- Pivot for a steel rocker, 40 mm thick with a 26.2 mm bore, that stops a robot arm's turning axis.
- It is held at one end only, in a cast aluminium boss (yield 165 MPa) with a 24 mm reamed hole 46 mm deep.
- Datum: the boss's face, with the rocker directly in front of it. A sheet cover lies 98 mm out.
- In a crash a dog pushes the rocker with 36 kN, 10 mm out from the face, and a buffer pushes back with 50 kN, 20 mm out. The pin takes the difference.
- The rocker must swing freely by 28° and never come off.
- Dust and some damp. 40 a year.

The difference is 14 kN, but the two forces act at different distances, so the moment at the boss's face is 50 × 20 − 36 × 10 = 640 N m. On the 24 mm neck that is 640,000 / 1,367 = 468 MPa. C45 would bend. Quenched and tempered 42CrMo4, with a yield of about 750 MPa at this size, holds.

The aluminium decides the length. With 44 mm in the boss the moment at mid-seat is 640 + 14 × 22 = 948 N m, which presses the hole with about 122 + 13 = 135 MPa, under its yield.

The pin is turned from bar in one piece. The seat is 24.06 mm, a firm press fit that needs no screw. The journal is 26 mm, and its shoulder stops the pin at the boss's face. It is 40.5 mm long, so the rocker keeps 0.5 mm of play. A 36 × 5 mm head keeps the rocker on. Blackening is enough here.

The model, in FreeCAD:

```python
"""Rocker pin. The boss's face is z = 0: the seat runs into the boss toward +z, journal and head stand out toward -z."""

import FreeCAD as App
import Part
from FreeCAD import Vector

ROCKER_PLAY = 0.5
ROCKER_W = 40
ROCKER_PIN = 26
PIN_SEAT = (24, 46)
PIN_HEAD = (36, 5)
DOG_PRESS = 0.06

PIN_R, PIN_GRIP = (PIN_SEAT[0] + DOG_PRESS) / 2, ROCKER_W + ROCKER_PLAY

head = Part.makeCylinder(PIN_HEAD[0] / 2, PIN_HEAD[1], Vector(0, 0, -PIN_GRIP - PIN_HEAD[1]))
journal = Part.makeCylinder(ROCKER_PIN / 2, PIN_GRIP, Vector(0, 0, -PIN_GRIP))
seat = Part.makeCylinder(PIN_R, PIN_SEAT[1] - 2)
piece = head.fuse(journal).fuse(seat).removeSplitter()

# Square outside corners (radius, z), chamfered
corners = [
    (PIN_HEAD[0] / 2, -PIN_GRIP - PIN_HEAD[1]),
    (PIN_HEAD[0] / 2, -PIN_GRIP),
    (ROCKER_PIN / 2, 0),
    (PIN_R, PIN_SEAT[1] - 2),
]
edges = [
    e for e in piece.Edges
    if isinstance(e.Curve, Part.Circle)
    and any(abs(e.Curve.Radius - r) < 1e-3 and abs(e.Curve.Center.z - z) < 1e-3 for r, z in corners)
]

result = piece.makeChamfer(0.4, edges)
Part.show(result)
```
